- This is the self-acting valve of a suction pool cleaner: it must choke the water several times a second, from 4 m³/h up, with no other moving part.
- Datum: the upstream end of a rigid barrel, bore 45.7 mm, narrowing to 43.7 mm 111 mm downstream. The valve closes this end and hangs inside.
- 7.5 mm upstream of the datum is a fixed ledge, 38 mm bore, in a 50.4 mm tube. Seal on it, and push the barrel away with about 20 N; fitting brings the barrel 0.8 mm nearer for a moment.
- Downstream, a 25 mm pipe of 23 mm bore begins at 93.5 mm. A rigid clamping ring, 8 mm long, slides on from the pipe's side, wide end first; only its last 2 mm, of 30.3 mm bore, squeeze.
- Outlet suction, up to 0.3 bar, reaches the outside of the valve.
- Chlorinated water. The owner replaces it by hand.
- 50,000 a year, plus spares.

The valve has to fold and recover millions of times in chlorinated water, so it is moulded in silicone and stripped off its cores. The mould parts through the two folds, because the ribs on the flat faces come free only that way. Its line then lies where the silicone bends most, so the halves must meet there without a step, and any flash is trimmed flush without a nick.

Its 2 mm wall narrows to a waist of 31 × 8 mm inside, 195 mm². At 4 m³/h water passes there at 5.7 m/s, against 2.7 m/s in the pipe, and the lower pressure draws the flat walls together. Five short ribs on each flat side spring them open.

A flange covers the barrel's end, and a 7 mm plug with two beads grips its bore by 0.5 mm a side. In front, a conical lip stands 1.5 mm longer than its space; pressed back, it both seals on the ledge and gives the push, an estimated 19 N.

The outlet cuff grips the pipe by 0.5 mm a side at first, then by 0.2 mm where the clamping ring squeezes. A shoulder and a low bead hold that ring.

CAD program (FreeCAD, mm):

```python
"""Diaphragm. Its origin is the free tip of its conical lip, 9 mm upstream of the barrel's end; z points downstream.
Stations (s, _S) are measured along the axis from a point 108.5 mm upstream of the barrel's end."""

import math
import FreeCAD as App
import Part
from FreeCAD import Vector

SEAT_S = 101
UPPER_BORE = 22.85
BARREL_S = 108.5
SEAL_T, SEAL_R, PLUG_L, PLUG_GRIP, CUFF_GRIP = 3, 24.7, 7, 0.5, 0.5  # its collar plugs the barrel, and suction draws its flange onto the barrel's end
SPRING_ROOT_R, SPRING_ROOT_T, SPRING_TIP_R, SPRING_TIP_T, PRELOAD = 15.8, 3.5, 20.6, 2, 1.5  # its conical lip, drawn free
DIAPHRAGM_S = SEAT_S - PRELOAD
BORE_R, SKIN = 12, 2
BELL_S, CUFF_S, DIAPHRAGM_END, CUFF_R = 126, 198, 220, 15.2
WAIST = [(BELL_S, BORE_R, BORE_R), (140, 13.4, 8.8), (154, 15, 5), (166, 15.5, 4), (177, 14.6, 5.3), (188, 12.6, 8.7), (CUFF_S, 11, 11)]  # s, half width, half height inside
RIB_S, RIB_PITCH, RIB_T, RIBS = 174, 4, 1.8, 5
PIPE_S = 202
PIPE_D = 25
KEEPER_S = 208
KEEPER_L = 8
KEEPER_GRIP, KEEPER_BEAD = 0.2, 0.3  # the cuff's lighter grip on the pipe under the clamping ring's narrow end, and its bead behind the ring


def turned(profile, zero=0, rounds=()):
    """A solid of revolution about z from its corners (r, z + zero); rounds: (corner, radius)."""
    corners = [Vector(r, 0, z - zero) for r, z in profile]
    count = len(corners)
    starts, ends, arcs = list(corners), list(corners), {}
    for corner, radius in rounds:
        p = corners[corner]
        back = (corners[corner - 1] - p).normalize()
        ahead = (corners[(corner + 1) % count] - p).normalize()
        half = back.getAngle(ahead) / 2
        inward = (back + ahead).normalize()
        starts[corner] = p + back * (radius / math.tan(half))
        ends[corner] = p + ahead * (radius / math.tan(half))
        middle = p + inward * (radius / math.sin(half) - radius)
        arcs[corner] = Part.Arc(starts[corner], middle, ends[corner]).toShape()
    edges = []
    for i in range(count):
        if i in arcs:
            edges.append(arcs[i])
        edges.append(Part.LineSegment(ends[i], starts[(i + 1) % count]).toShape())
    return Part.Face(Part.Wire(edges)).revolve(Vector(0, 0, 0), Vector(0, 0, 1), 360)


def waist(skin):
    """The diaphragm's flattened middle, skin outside its bore."""
    sections = []
    for s, wide, high in WAIST:
        ellipse = Part.Ellipse(Vector(0, 0, s - DIAPHRAGM_S), wide + skin + 0.01, high + skin)
        sections.append(Part.Wire([ellipse.toShape()]))
    return Part.makeLoft(sections, True, False, False, 8)


def diaphragm_skin():
    front, plug, bead = BARREL_S - SEAL_T, UPPER_BORE - 0.2, UPPER_BORE + PLUG_GRIP
    beads = [corner for s in (BARREL_S + 2.5, BARREL_S + 5.3) for corner in ((plug, s - 1), (bead, s), (plug, s + 1))]
    skin = waist(SKIN)
    skin = skin.fuse(turned([(0, DIAPHRAGM_S), (SPRING_TIP_R + SPRING_TIP_T - 0.6, DIAPHRAGM_S), (SPRING_TIP_R + SPRING_TIP_T, DIAPHRAGM_S + 1.8), (SPRING_ROOT_R + SPRING_ROOT_T, front), (SEAL_R - 0.5, front), (SEAL_R, front + 0.5), (SEAL_R, BARREL_S), (plug, BARREL_S),
                             *beads, (plug - 0.6, BARREL_S + PLUG_L), (BORE_R + 6, BARREL_S + PLUG_L + 0.5), (BORE_R + SKIN + 0.5, BELL_S - 2), (BORE_R + SKIN + 0.5, BELL_S + 1), (0, BELL_S + 1)], DIAPHRAGM_S, [(3, 0.4)])).removeSplitter()
    skin = skin.fuse(turned([(0, CUFF_S - 1), (CUFF_R - 1.4, CUFF_S - 1), (CUFF_R, PIPE_S - 1), (CUFF_R, KEEPER_S - 2.5), (CUFF_R + 1, KEEPER_S - 2), (CUFF_R + 1, KEEPER_S), (CUFF_R, KEEPER_S), (CUFF_R, KEEPER_S + KEEPER_L),
                             (CUFF_R + KEEPER_BEAD, KEEPER_S + KEEPER_L + 0.5), (CUFF_R - 0.8, DIAPHRAGM_END), (0, DIAPHRAGM_END)], DIAPHRAGM_S)).removeSplitter()
    # short ribs that spring the waist open again
    envelope = turned([(0, RIB_S), (6, RIB_S), (CUFF_R - 0.4, RIB_S + 13), (CUFF_R - 0.4, PIPE_S), (0, PIPE_S)], DIAPHRAGM_S)
    ribs = []
    for i in range(RIBS):
        x = (i - (RIBS - 1) / 2) * RIB_PITCH
        rib = Part.makeBox(RIB_T, 2 * CUFF_R + 2, PIPE_S - RIB_S, Vector(x - RIB_T / 2, -CUFF_R - 1, RIB_S - DIAPHRAGM_S))
        ribs.append(rib.common(envelope))
    return skin.fuse(ribs).removeSplitter()


def diaphragm_room(past=1):
    grip, eased = PIPE_D / 2 - CUFF_GRIP, PIPE_D / 2 - KEEPER_GRIP
    bore = waist(0)
    bore = bore.fuse(turned([(0, DIAPHRAGM_S - past), (SPRING_TIP_R, DIAPHRAGM_S - past), (SPRING_TIP_R, DIAPHRAGM_S), (SPRING_ROOT_R, BARREL_S - SEAL_T - 0.5), (SPRING_ROOT_R - 0.5, BARREL_S + PLUG_L - 1),
                             (BORE_R + 0.3, BELL_S - 2), (BORE_R + 0.3, BELL_S + 0.5), (0, BELL_S + 0.5)], DIAPHRAGM_S)).removeSplitter()
    bore = bore.fuse(turned([(0, CUFF_S - 0.5), (WAIST[-1][1] + 0.2, CUFF_S - 0.5), (WAIST[-1][1] + 0.2, PIPE_S), (grip, PIPE_S), (grip, KEEPER_S), (eased, KEEPER_S + KEEPER_L / 2),
                             (eased, DIAPHRAGM_END - 1), (grip + 0.7, DIAPHRAGM_END), (grip + 0.7, DIAPHRAGM_END + past), (0, DIAPHRAGM_END + past)], DIAPHRAGM_S)).removeSplitter()
    return bore


diaphragm = diaphragm_skin().cut(diaphragm_room()).removeSplitter()

result = diaphragm
Part.show(result)
```
